Empty drive bays at the back of a tape library module are each closed by a cover, three to a module and 12,000 a year. The bays are stacked at a pitch of 42.9 mm and are 206 mm wide between their side walls; measured from the left wall, the rear panel offers M3 threads at -9 and 215 mm, at the bay's mid-height. A cover must come off from the rear without disturbing the ones above and below, and must not bend for good when someone leans on its middle with 50 N; the room is dry.

At 12,000 a year a progressive die pays, and the part suits it: one strip of 1.21 mm galvanised steel, two holes and two bends.

A flat plate would not do. With 50 N in the middle of a 224 mm span the moment is 50 x 224 / 4 = 2,800 N mm, which on a flat strip 37 mm wide gives about 300 MPa. Two flanges turned into the bay, 10 mm deep over the sheet, raise the section modulus to about 65 mm³ and bring the stress down to 43 MPa.

The flanges are 204 mm long, 1 mm short of each bay wall, so they also find the opening. Over them the cover is 42.1 mm high, which leaves 0.8 mm to its neighbour. The face runs on past both walls to the screws, through 3.4 mm holes.

CAD program (CadQuery, mm):

```python
"""Drive blank. Seen from the front, x = 0 is the module's middle, 114 to the right of the bay's left wall; z = 0 is the bay's mid-height."""

import math

import cadquery as cq

SIDES = (-1, 1)
T = 1.21
K = 2 * T
M3_CLEAR = 3.4
BAY_FACE = {-1: -114, 1: 92}
BAY_PITCH = 42.9
BLANK_SCREW_X = [BAY_FACE[s] + s * 9 for s in SIDES]

screws_x = BLANK_SCREW_X
opening = (BAY_FACE[-1], BAY_FACE[1])
height = 10
flange_z = BAY_PITCH / 2 - 0.4

# A plate over an empty bay, stiffened by two flanges that enter it, y = 0 on the rear panel
plate = (
    cq.Workplane("XZ", origin=(0, T, 0))
    .moveTo(sum(screws_x) / 2, 0)
    .rect(screws_x[1] - screws_x[0] + 9, 2 * (flange_z - K))
    .extrude(T)
    .cut(
        cq.Workplane("XZ", origin=(0, T, 0))
        .pushPoints([(x, 0) for x in screws_x])
        .circle(M3_CLEAR / 2)
        .extrude(T)
    )
)

# A right-angle bend: the web runs out to it, and the leg stands up from it
bend_y, bend_z = T - K, flange_z - K
c45 = math.sqrt(0.5)
flange = (
    cq.Workplane("YZ", origin=(opening[0] + 1, 0, 0))
    .moveTo(T, bend_z)
    .threePointArc((bend_y + K * c45, bend_z + K * c45), (bend_y, flange_z))
    .lineTo(T - height, flange_z)
    .lineTo(T - height, flange_z - T)
    .lineTo(bend_y, flange_z - T)
    .threePointArc((bend_y + T * c45, bend_z + T * c45), (0, bend_z))
    .close()
    .extrude(opening[1] - opening[0] - 2)
)

result = plate.union(flange).union(flange.mirror("XY"))
```
